When our drone is packed, its right rear arm folds forward beneath the right side arm's stub. Design the clip under that stub that holds the arm by its tip lamp.

- Stub: 40 mm tube. Measure from its root block's middle; the block ends at 28 mm. Two M3 threads at 54 mm, 62° either side of straight down.
- Lamp: 34 mm across. Its axis passes 97 mm out, 10 mm rearward and 87 mm below the stub's axis, running forward, 10° down and 3° inward. It swings in from outboard, rising 14°.
- From that point toward the motor, the lamp is clear plastic to 11 mm, then metal to 21 mm; the other way it ends at 5 mm. The motor stands on the stub's side, tilted 15° outboard from square to the swing. Its rim begins at 3 mm, 25 mm from the lamp's axis, and its base at 9 mm, 18 mm from it.
- A rubber strap 3 mm thick, with 4 mm eyes, 44 mm apart, closes the mouth.

The arm rests on it with 20 N. Expect rain and road shocks. We need 60 a year.

The lamp lies askew to the stub in two directions, and 60 a year do not repay a mould, so the clip is printed in PA12 powder.

A saddle 4.5 mm thick wraps the stub by 80° each side, from 34 to 74 mm, and takes the two screws. A neck 10 mm thick reaches down from it to a C of 34.1 mm bore with 4.5 mm walls. The neck stays on the side away from the motor, and clears its rim by 5 mm.

The C's back and the root of its finger run on toward the motor to 19 mm, so 8 mm of them bear on the lamp's metal and not only on clear plastic. The finger lies under the lamp and closes 30° past the crown, which makes a barb of 2.3 mm. Its tip flares by 2 mm, so a sagging lamp rides up into the seat. Two 4 mm pegs with 6 mm heads hold the strap. They stand toward the motor and reach 2.5 mm, short of its rim at 3 mm, so the upper one clears the stowed motor's rim by about 1.5 mm, and stays clear as the arm swings in. With the neck 1 mm nearer the motor, that peg would clear the stowed rim by only about 0.5 mm, and touch it on the way in.

The model, in OpenSCAD:

```openscad
// Right lower clip. The origin is the point on the lamp's axis 97 mm out along the stub: x out of the mouth, y away from the stub, z toward the motor.

$fn = 96;
eps = 0.01;

ROTOR_CIRCLE_R = 1000;
DIHEDRAL = 3;
SHEET_T = 2;
CLEAR = 3.4;  // M3 clearance hole, ISO 273 medium
SIDE_BEARING = 0;
SIDE_HEADING = 0;
SIDE_TO_ROTOR = 841;
REAR_BEARING = 60;
REAR_HEADING = 57;
REAR_TO_FOLD = 216;
REAR_TO_ROTOR = 653;
REAR_ROLL = 195;
REAR_FOLD = 149;
STUB_D = 40;
PIVOT_Y = 12;
LOWER_T = 4.5;
CLIP_W = 20;
CLIP_PLAY = 0.1;
CLIP_BARB = 30;  // degrees past the crown: 2.3 deep, which strains the finger by about 1%
FINGER_L = 25;
FINGER_TIP = 4.5;
FINGER_FLARE = 2;
// the jaw lies over the lamp; its ramp guides in one that comes too high
JAW_L = 23;
JAW_FLAT = 4;
JAW_RAMP = 8;
JAW_TIP = 7;
// the rear and lower clips are closed by a rubber strap on two pegs
PEG_X = 19;
PEG_UP = 4;
PEG_SPAN = 44;
PEG_D = 4;
PEG_L = 3.2;
PEG_HEAD_D = 6;
PEG_HEAD_L = 1.3;
SADDLE_T = 4.5;
SADDLE_WRAP = 80;
SADDLE_SCREW_ANGLE = 62;
SADDLE_SEAT = 23.5;
SADDLE_SPOT_D = 6.6;
LOWER_SADDLE = [34, 74];  // along the stub
LOWER_CLIP_SCREW = 54;
LOWER_CLIP_AT = 55;  // the lower clip takes a rear arm by its lamp, this far beyond the rotor
// from there toward the motor: the neck's pegs end short of the motor's rim, and the finger reaches under the lamp's metal body
LOWER_NECK = [-12, -2];
LOWER_JAW_TO = 8;
LOWER_FINGER_TO = 19;
LOWER_SEAT_L = 13;  // how much of the C is so wide
LOWER_BACK = 8;
NECK_R = 90;
LAMP_D = 34;

// Frames, as matrices for multmatrix
function move(p) = [[1, 0, 0, p[0]], [0, 1, 0, p[1]], [0, 0, 1, p[2]], [0, 0, 0, 1]];
function turn_x(a) = [[1, 0, 0, 0], [0, cos(a), -sin(a), 0], [0, sin(a), cos(a), 0], [0, 0, 0, 1]];
function turn_y(a) = [[cos(a), 0, sin(a), 0], [0, 1, 0, 0], [-sin(a), 0, cos(a), 0], [0, 0, 0, 1]];
function turn_z(a) = [[cos(a), -sin(a), 0, 0], [sin(a), cos(a), 0, 0], [0, 0, 1, 0], [0, 0, 0, 1]];
function inverse(m) =
    let (t = [for (i = [0:2]) [for (j = [0:2]) m[j][i]]],
         p = t * [m[0][3], m[1][3], m[2][3]])
    [for (i = [0:3]) i < 3 ? concat(t[i], [-p[i]]) : [0, 0, 0, 1]];

// A point of a frame, in plan in the frame above it.
function spot(frame, p) = let (q = frame * [p[0], p[1], p[2], 1]) [q[0], q[1]];

// An arm's axis, from its root block.
function arm_axis(bearing, heading, to_rotor) =
    let (run = to_rotor * cos(DIHEDRAL))
    move([ROTOR_CIRCLE_R * cos(bearing) - run * cos(heading),
          ROTOR_CIRCLE_R * sin(bearing) - run * sin(heading), 0])
    * turn_z(heading) * turn_y(-DIHEDRAL);

// Where the folded arm lies in its clip, in the frame of the host's stub:
// x out of the clip's mouth, y away from the stub, z along the tube.
folded = inverse(arm_axis(SIDE_BEARING, SIDE_HEADING, SIDE_TO_ROTOR))
    * arm_axis(REAR_BEARING, REAR_HEADING, REAR_TO_ROTOR)
    * move([REAR_TO_FOLD, 0, 0]) * turn_x(REAR_ROLL)
    * move([0, PIVOT_Y, 0]) * turn_z(REAR_FOLD) * move([0, -PIVOT_Y, 0]);
seat = folded * move([REAR_TO_ROTOR - REAR_TO_FOLD + LOWER_CLIP_AT, 0, 0])
    * turn_y(-90) * turn_z(-90);
stub_frame = inverse(seat);

r = (LAMP_D + CLIP_PLAY) / 2;
big = r + LOWER_T;
heel = spot(stub_frame, [LOWER_SADDLE[0] + 2, 0, -STUB_D / 2 + SHEET_T]);
toe = spot(stub_frame, [LOWER_SADDLE[1] - 2, 0, -STUB_D / 2 + SHEET_T]);
front = LOWER_NECK[0];  // the neck keeps clear of the motor
back = LOWER_NECK[1];

function arc(centre, radius, from, to) =
    let (n = ceil(abs(to - from) / 2))
    [for (k = [0:n]) let (a = from + (to - from) * k / n) centre + radius * [cos(a), sin(a)]];

// The minor arc from a to b, its centre on the left.
function radius_arc(a, b, radius) =
    let (d = b - a, l = norm(d),
         centre = (a + b) / 2 + [-d[1], d[0]] / l * sqrt(radius * radius - l * l / 4),
         u = a - centre, v = b - centre)
    arc(centre, radius, atan2(u[1], u[0]), atan2(v[1], v[0]));

// The outer corner b, rounded, on an anticlockwise way from a to c.
function rounded(a, b, c, radius) =
    let (u = (b - a) / norm(b - a), v = (c - b) / norm(c - b),
         turn = acos(u * v), start = atan2(u[1], u[0]) - 90,
         centre = b + (v - u) / norm(v - u) * radius / cos(turn / 2))
    arc(centre, radius, start, start + turn);

// A C round the origin, open toward +x. Its finger closes past the crown.
module clip_outline() {
    barb = r * [sin(CLIP_BARB), cos(CLIP_BARB)];
    finger_in = [FINGER_L, r + FINGER_FLARE];
    finger_out = finger_in + [0, FINGER_TIP];
    jaw_in = [JAW_L, -r - (JAW_L - JAW_FLAT) * tan(JAW_RAMP)];
    jaw_out = jaw_in - [0, JAW_TIP];
    polygon(concat(
        arc([0, 0], r, 270, 90 - CLIP_BARB),
        rounded(barb, finger_in, finger_out, FINGER_TIP / 3),
        rounded(finger_in, finger_out, [0, big], FINGER_TIP / 3),
        arc([0, 0], big, 90, 270),
        [jaw_out],
        rounded(jaw_out, jaw_in, [JAW_FLAT, -r], FINGER_TIP / 3),
        [[JAW_FLAT, -r]]
    ));
}

module neck_outline() {
    difference() {
        polygon(concat(
            [heel, [1 - big, -1], [0, 0], [0, 1 - big]],
            radius_arc([LOWER_SEAT_L, 1 - big], toe, NECK_R)
        ));
        circle(big - LOWER_T / 2);
    }
    clip_outline();
}

// A clip's two pegs
module pegs() {
    for (y = [0, -PEG_SPAN])
        translate([PEG_X, LAMP_D / 2 + PEG_UP + y, back]) {
            translate([0, 0, -1]) cylinder(d = PEG_D, h = PEG_L + 1 + eps);
            translate([0, 0, PEG_L]) cylinder(d1 = PEG_HEAD_D, d2 = PEG_D, h = PEG_HEAD_L);
        }
}

module saddle() {
    side = STUB_D * sin(SADDLE_WRAP);
    up = STUB_D * cos(SADDLE_WRAP);
    translate([LOWER_SADDLE[0], 0, 0])
        rotate([180, 0, 0])
            rotate([90, 0, 90])
                linear_extrude(LOWER_SADDLE[1] - LOWER_SADDLE[0])
                    intersection() {
                        circle(STUB_D / 2 + SADDLE_T);
                        polygon([[0, 0], [side, up], [0, 2 * STUB_D], [-side, up]]);
                    }
}

// The stub's room, and the holes and seats of two screws.
module saddle_holes() {
    rotate([0, 90, 0]) cylinder(d = STUB_D, h = 4 * LOWER_CLIP_SCREW, center = true);
    for (lean = [-SADDLE_SCREW_ANGLE, SADDLE_SCREW_ANGLE])
        translate([LOWER_CLIP_SCREW, 0, 0])
            rotate([180 + lean, 0, 0]) {
                cylinder(d = CLEAR, h = STUB_D / 2 + SADDLE_T);
                translate([0, 0, SADDLE_SEAT]) cylinder(d = SADDLE_SPOT_D, h = CLIP_W);
            }
}

difference() {
    union() {
        multmatrix(stub_frame) saddle();
        translate([0, 0, front])
            linear_extrude(back - front) neck_outline();
        for (part = [[LOWER_JAW_TO, big - 1.5], [LOWER_FINGER_TO, LOWER_BACK]])
            translate([0, 0, front])
                linear_extrude(part[0] - front)
                    intersection() {
                        clip_outline();
                        translate([LOWER_SEAT_L - 2 * big, -part[1]]) square([2 * big, 3 * big]);
                    }
        pegs();
    }
    multmatrix(stub_frame) saddle_holes();
}
```
